This is the rear left upright of a freestanding washbasin cabinet, standing on a wet-mopped floor and carrying the top's support strip 830 mm up; we need 1,500 a year. Measure from the vertical line where the end planes of the side rails and the cross rails meet: the side rails bring 8 mm dowels, reaching 15 mm rearward, 31 mm to the left of that line at heights 110, 126, 374, 390, 804 and 820, and the cross rails bring the same dowels, reaching 15 mm to the left, 31 mm behind it at 110, 126, 374, 390, 750 and 810. A side panel 9 ± 0.2 mm thick, centred near the side dowels' plane, enters 5.5 mm from height 403.5 to 790.5; there is room for 54 mm to the left and 50 mm to the rear, and the worst load is about 830 N straight down.

I use solid beech, which holds the dowels well, painted after glue-up. The foot stands in mop water, which beech doesn't resist by itself: its end grain soaks it up and the wood swells and can rot. So the foot's end must be sealed with epoxy before it is painted. A 44 mm square leaves 9 mm of wood outside each dowel hole. At the weakest level, where two 16 mm deep holes cross the section, about 1,680 mm² remains, so 830 N gives only 0.5 MPa.

Rails meet on two faces, at four heights exactly level. Because both sets of holes lie 31 mm out from the inner corner, about 15.5 mm of wood stays between them.

The panel groove is 9.5 mm wide, for the board's tolerance, and 6 mm deep. It is stopped: its round ends stay 4.75 mm clear of the nearest dowel holes, which a groove running through would cut into. The post is sawn from planed stock, then grooved and bored on the router. Long edges have a 1.5 mm radius, which holds paint better than a sharp corner.

CAD program (FreeCAD, mm):

```python
"""Rear left post, about its own axis, with its foot on z = 0.

Left is -x and rear is +y; the end planes of the rails meet at x = 22, y = -22.
"""

import FreeCAD as App
import Part
from FreeCAD import Vector

WIDTH, DEPTH, POST, POST_H = 446, 438, 44, 830
EASE = 1.5  # radius on the edges of planed stock
HALF_X, HALF_Y = WIDTH / 2 - POST, DEPTH / 2 - POST  # the posts' inner faces
POST_X, POST_Y = HALF_X + POST / 2, HALF_Y + POST / 2
RAIL_H, RAIL_T, SET_BACK, APRON_BACK = 45, 22, 2, 12
SIDE_X, RAIL_Y = WIDTH / 2 - SET_BACK - RAIL_T / 2, DEPTH / 2 - SET_BACK - RAIL_T / 2
FRONT_Y = SET_BACK - DEPTH / 2  # faces of the door, the sill and the shelf
APRON_Y = APRON_BACK + RAIL_T / 2 - DEPTH / 2
FLOOR_Z, FLOOR_T = 409, 18  # underside, thickness
LOWER_Z, UPPER_Z = FLOOR_Z - RAIL_H, POST_H - RAIL_H
SHELF_RAIL_Z, SHELF_Z = 100, 131  # undersides
PANEL_T = 9
END_PLAY = 0.5
BOARD_PLAY = 0.5
SHELF_FRONT_Z = SHELF_Z + PANEL_T - RAIL_H
GROOVE, GROOVE_W = 6, PANEL_T + BOARD_PLAY  # depth and width
PANEL_H = UPPER_Z - FLOOR_Z + 2 * (GROOVE - END_PLAY)
PANEL_Z = (FLOOR_Z + UPPER_Z) / 2
DOWEL_D = 8
SMALL_DOWEL_D = 6
DOWEL_HOLE = 16
DOWEL_AT = (10, 26)  # from a rail's plain edge
GAP = 3
DOOR_T = 18
DOOR_H = POST_H - FLOOR_Z - FLOOR_T - 2 * GAP
DOOR_Y, DOOR_Z = FRONT_Y + DOOR_T, POST_H - GAP - DOOR_H / 2  # middle of its back, shut
BUMPER_T = 5
STOP_H, STOP_Y = 30, DOOR_Y + BUMPER_T + RAIL_T / 2  # the top front rail stops the door
STOP_DOWEL_AT = (8, 22)
HINGE_IN = 70  # from the door's top and bottom
HINGE_AT = DOOR_H / 2 - HINGE_IN
HINGE_Z = (DOOR_Z - HINGE_AT, DOOR_Z + HINGE_AT)
BLOCK_T = 20
BLOCK_DOWELS = 56
WALL_RAIL_H = 100
WALL_DOWEL_AT = (20, 80)
WALL_RAIL_Z = POST_H - WALL_RAIL_H
SIDES = (-1, 1)
CORNERS = [(sx, sy) for sx in SIDES for sy in SIDES]
CROSS_RAILS = {"Cross rail-1": (APRON_Y, LOWER_Z), "Cross rail-2": (RAIL_Y, LOWER_Z),
               "Front shelf rail-1": (-RAIL_Y, SHELF_FRONT_Z), "Rear shelf rail-1": (RAIL_Y, SHELF_RAIL_Z)}
SIDE_RAILS = {"Side shelf rail": (SHELF_RAIL_Z, 1), "Lower side rail": (LOWER_Z, 1), "Upper side rail": (POST_H, -1)}
DOWELS = [((sx, sy), (sx * SIDE_X, sy * HALF_Y, z + way * at), (0, -sy, 0), f"{rail}-{SIDES.index(sx) + 1}")
          for sx, sy in CORNERS for rail, (z, way) in SIDE_RAILS.items() for at in DOWEL_AT]
DOWELS += [((1, -1), (HALF_X + BLOCK_T / 2, -HALF_Y, z + s * BLOCK_DOWELS / 2), (0, 1, 0), f"Hinge block-{k}")
           for k, z in enumerate(HINGE_Z, 1) for s in SIDES]
DOWELS += [((sx, 1 if y > 0 else -1), (sx * HALF_X, y, z + at), (-sx, 0, 0), rail)
           for sx in SIDES for rail, (y, z) in CROSS_RAILS.items() for at in DOWEL_AT]
DOWELS += [((sx, 1), (sx * HALF_X, RAIL_Y, WALL_RAIL_Z + at), (-sx, 0, 0), "Wall rail-1") for sx in SIDES for at in WALL_DOWEL_AT]
SMALL_DOWELS = [((sx, -1), (sx * HALF_X, STOP_Y, POST_H - STOP_H + at), (-sx, 0, 0), "Top front rail-1")
                for sx in SIDES for at in STOP_DOWEL_AT]


def post_holes(sx, sy):
    """A post's dowel holes about its own axis: place, the way out, diameter."""
    return [((x - sx * POST_X, y - sy * POST_Y, z), way, d) for d, dowels in ((DOWEL_D, DOWELS), (SMALL_DOWEL_D, SMALL_DOWELS))
            for corner, (x, y, z), way, _ in dowels if corner == (sx, sy)]


sx = -1
sy = 1

part = Part.makeBox(POST, POST, POST_H, Vector(-POST / 2, -POST / 2, 0))
part = part.makeFillet(EASE, [e for e in part.Edges if abs(e.tangentAt(e.FirstParameter).z) > 0.9])

# stopped groove for the side panel
x, y, r = sx * (SIDE_X - POST_X), -sy * POST / 2 - GROOVE, GROOVE_W / 2
low, high = PANEL_Z - PANEL_H / 2, PANEL_Z + PANEL_H / 2
outline = Part.Wire([
    Part.LineSegment(Vector(x + r, y, low), Vector(x + r, y, high)).toShape(),
    Part.Arc(Vector(x + r, y, high), Vector(x, y, high + r), Vector(x - r, y, high)).toShape(),
    Part.LineSegment(Vector(x - r, y, high), Vector(x - r, y, low)).toShape(),
    Part.Arc(Vector(x - r, y, low), Vector(x, y, low - r), Vector(x + r, y, low)).toShape(),
])
groove = Part.Face(outline).extrude(Vector(0, 2 * GROOVE, 0))
part = part.cut(groove)

for at, way, d in post_holes(sx, sy):
    part = part.cut(Part.makeCylinder(d / 2, DOWEL_HOLE, Vector(*at), Vector(*way) * -1))

result = part
Part.show(result)
```
